Two long links raise a tilting patient bed, and each turns at its lower end on this part, which closes the end of a horizontal steel beam of hollow section, 80 mm wide, 60 mm high and 4 mm thick, whose underside is 30 mm above the floor. Measured from the centre of the beam's end, the link's axis lies 15 mm up and turns on a 20 mm shoulder screw with an M16 thread, set from outside; a gas strut's axis lies 77 mm up and 7 mm forward, on a 10 mm shoulder screw with an M8 thread, set from inside. The strut's tube is 28 mm thick and starts 24 mm from that axis; it points forward and 4 to 47° up, and reaches 8 mm past the plate's inner face, so the plate must end before it. The link pushes rearward and down with up to 11.3 kN, centred 9 mm outside the outer face, and the strut pushes with 800 N; 120 are needed a year.

Both pivots hang on one side only, so the part needs long threads and a stiff root. A 20 mm plate of S355 gives the M16 screw 20 mm of thread, and it welds to the beam. It is laser-cut and tumbled, and the two threads are made in a jig.

The lower part is 96 mm wide. It stands 8 mm past the beam on each side and 5 mm below it, which leaves a ledge for a fillet weld all round. The link's push acts 29 mm from the beam's end: 11.3 kN × 29 mm / 23,560 mm³ gives only 14 MPa of bending there.

Above the beam the plate narrows to a horn, 29 mm wide at its top, because the strut brings only 800 N. The horn leaves 18 mm above the M8 hole's centre. It reaches 19 mm forward of it, and its upper corners are rounded by 18 mm, so it stays 5 mm clear of the strut's tube. All corners are rounded by 8 mm or more.

CAD program (CadQuery, mm):

```python
"""Link lug, in side view: x points forward and y up from the floor. The centre of the beam's end lies at (-715, 60)."""

import cadquery as cq

DECK_Z = 25
DECK_T = 5
DECK_TOP = DECK_Z + DECK_T
TUBE_H = 60
CHASSIS_TOP = DECK_TOP + TUBE_H
LINK_FOOT = (-715, 75)
STRUT_FOOT = (-708, 137)
LUG_T = 20

(x, _), (strut_x, strut_z) = LINK_FOOT, STRUT_FOOT
corners = [
    (x - 48, DECK_Z, 8),
    (x + 48, DECK_Z, 8),
    (x + 48, CHASSIS_TOP + 6, 12),
    (strut_x + 19, strut_z - 20, 12),
    (strut_x + 19, strut_z + 18, 18),
    (strut_x - 10, strut_z + 18, 18),
    (x - 48, CHASSIS_TOP + 13, 20),
]

plate = (
    cq.Workplane("XY")
    .polyline([c[:2] for c in corners]).close()
    .pushPoints([LINK_FOOT]).circle(16 / 2)
    .pushPoints([STRUT_FOOT]).circle(8 / 2)
    .extrude(LUG_T)
)
for cx, cy, r in corners:
    plate = plate.edges(cq.selectors.NearestToPointSelector((cx, cy, LUG_T / 2))).fillet(r)

result = plate
```
